Cover the tie rod nuts of a wet-bench pump against acid fumes and splashes. There are eight on each pump, 4800 a year.

At each place an M8 rod stands 32 mm out of a flat plate, threaded all the way. Round it, on the plate, is a stack of disc springs 18 mm across and 6.5 mm high, then an M8 nut 13 mm across flats and 6.8 mm high. As the pump settles, the rod may come out by up to another 0.5 mm.

Measured from the plate, the deck is 44 mm away at one end of the pump, and the cover must not touch it. To the side there is 18 mm from the rod's axis to the plate's edge or to a foot.

Before service the 11.5 kg pump is turned over and stands on the four covers at its other end. They have to come off by hand for retightening. Air temperature is 0 to 40 °C.

Polypropylene stands the fumes, and 4800 a year pays for a mould with an unscrewing core.

The cap is 25 mm across at the mouth, 26 mm over its ribs, and 36 mm high, so it stays 8 mm off the deck, or 7.5 mm once the rod has come out by 0.5 mm. Inside the mouth it measures 21 mm, 1.5 mm clear of the disc springs all round.

It screws onto the rod's own free end, so it needs no other fixing. An inner boss carries the M8 thread and starts 16 mm up, 2.7 mm above the nut. About 15 mm of thread engages. The threaded hole ends at 34 mm, 2 mm past the rod's tip. The mouth therefore meets the plate before the rod bottoms. As the pump settles, the rod carries the cap out with it, and the mouth then stands up to 0.5 mm off the plate and lets fumes in. The cap must then be screwed down again by 0.5 / 1.25 = 0.4 of a turn, for which the hole has the depth.

When the pump stands on four caps, each carries 113 / 4 = 28 N on its flat 16 mm tip, and the rim passes it to the plate.

The outer wall is 2 mm. Wall, ribs and boss have 0.6° of draft, and above 28 mm the outside narrows to the tip, with the hollow following it.

If the cap were smooth and round all over, nothing would keep it from turning with the core as that unscrews. The outside therefore has twelve lengthwise ribs, 0.5 mm high and 1.5 mm wide at the mouth, which run from there to 27.5 mm up. They make the cap 26 mm across, which still leaves 5 mm at the side, and give the fingers a grip.

The part in build123d (millimetres):

```python
"""Nut cap."""

from math import radians, tan
from build123d import *

M8_D = 8  # pitch 1.25
PLAY = 0.1
EDGE = 0.5
DRAFT = 0.6  # degrees
TAPER = 2 * tan(radians(DRAFT))  # loss of diameter over a millimetre of a moulding
CAP_D, CAP_H, CAP_SHOULDER, CAP_TIP_D = 25, 36, 28, 16
CAP_WALL, CAP_ROOF, CAP_BOSS_D, CAP_BOSS_Z = 2, 4, 12, 16
CAP_RIBS, CAP_RIB_W, CAP_RIB_H = 12, 1.5, 0.5


def section(*points):
    """Half section of a round piece, from (diameter, z) points."""
    with BuildSketch(Plane.XZ) as half:
        Polygon(*[(d / 2, z) for d, z in points], align=None)
    return half.sketch


def recess(inner, outer, z, height):
    """Cuts a ring or, with inner 0, a bore about the axis."""
    revolve(section((inner, z), (outer, z), (outer, z + height), (inner, z + height)), Axis.Z, mode=Mode.SUBTRACT)


shoulder_d, roof = CAP_D - TAPER * CAP_SHOULDER, CAP_H - CAP_ROOF
with BuildPart() as p:
    revolve(section((0, 0), (CAP_D, 0), (shoulder_d, CAP_SHOULDER), (CAP_TIP_D, CAP_H), (0, CAP_H)), Axis.Z)
    # Ribs, rooted in the wall, keep the cap from turning with the mould's core
    with BuildSketch(), PolarLocations((CAP_D - CAP_WALL) / 2 + CAP_RIB_H, CAP_RIBS):
        Rectangle(CAP_WALL, CAP_RIB_W)
    extrude(amount=CAP_SHOULDER - EDGE, taper=DRAFT)
    revolve(section((0, 0), (CAP_D - 2 * CAP_WALL, 0), (shoulder_d - 2 * CAP_WALL, CAP_SHOULDER - EDGE), (CAP_TIP_D, roof),
                    (CAP_BOSS_D + TAPER * (roof - CAP_BOSS_Z), roof), (CAP_BOSS_D, CAP_BOSS_Z), (0, CAP_BOSS_Z)),
            Axis.Z, mode=Mode.SUBTRACT)
    fillet(p.edges().filter_by_position(Axis.Z, roof - PLAY, roof + PLAY), EDGE)
    recess(0, M8_D, 0, CAP_H - CAP_WALL)

result = p.part
```
